Four arms, each 10.2 mm wide, cross at the centre of a racing quadcopter, and this piece presses them down on to the floor plate. Eight M3 bolts come up from below on the 45° diagonals, at radii 21.6 and 36 mm from the centre, and their threads must be held here because no spanner reaches the inner four. Heights count from the arms' top face: rubber mounts for a circuit board stand over the inner four bolts at 3.0 mm, and the board's lowest parts hang at 2.9 mm. Each arm lifts with 10 N at radius 110 mm. One per craft makes 1,000 a year.

The threads come from bought press nuts, pushed into 4.2 mm holes from above. Their shanks are 1.3 mm long, so a 1.5 mm plate keeps them off the arms. With 1.5 mm nut heads the stack ends at exactly 3.0 mm, where the rubber mounts stand, and the board's parts clear the plate by 1.4 mm.

Thrust puts this plate in compression. The moment of 1,100 N mm over about 5.75 mm gives 190 N, or 16 MPa across a 12 mm ear less its hole. 7075-T6 carries that easily and gives the nuts' knurls a firm grip. The ears cover the arms' full width and run 5.2 mm past the outer bolts' centres. Large 12 mm blends join them, and there is an 8 mm hole at the centre. The plate is routed from sheet and anodised.

The part in build123d (millimetres):

```python
"""Clamp plate."""

import math
from build123d import *

ARM_ANGLES = (315, 45, 135, 225)        # motors 1 to 4: rear right, front right, front left, rear left
CLAMP_T = 1.5
STACK_PITCH = 30.5                      # the standard 30.5 x 30.5 board pattern
INNER_BOLT, OUTER_BOLT = STACK_PITCH / math.sqrt(2), 36
PRESS_HOLE = 4.2
EAR_W = 12
EAR_END = 41.2
EAR_R = 5.5
EAR_BLEND = 12
CENTRE_HOLE_D = 8


def polar(radius, angle, across=0):
    """The point at that radius along a ray, and that far to its left."""
    c, s = math.cos(math.radians(angle)), math.sin(math.radians(angle))
    return radius * c - across * s, radius * s + across * c


ARM_BOLTS = [polar(radius, angle) for radius in (INNER_BOLT, OUTER_BOLT) for angle in ARM_ANGLES]


def ears():
    with BuildSketch(mode=Mode.PRIVATE) as cross:
        for angle in ARM_ANGLES[:2]:
            RectangleRounded(2 * EAR_END, EAR_W, EAR_R, rotation=angle)
    return cross.sketch


with BuildPart() as plate:
    with BuildSketch() as outline:
        add(ears())
        fillet(outline.vertices().sort_by_distance((0, 0, 0))[:4], EAR_BLEND)
        Circle(CENTRE_HOLE_D / 2, mode=Mode.SUBTRACT)
        with Locations(*ARM_BOLTS):
            Circle(PRESS_HOLE / 2, mode=Mode.SUBTRACT)
    extrude(amount=CLAMP_T)

result = plate.part
```
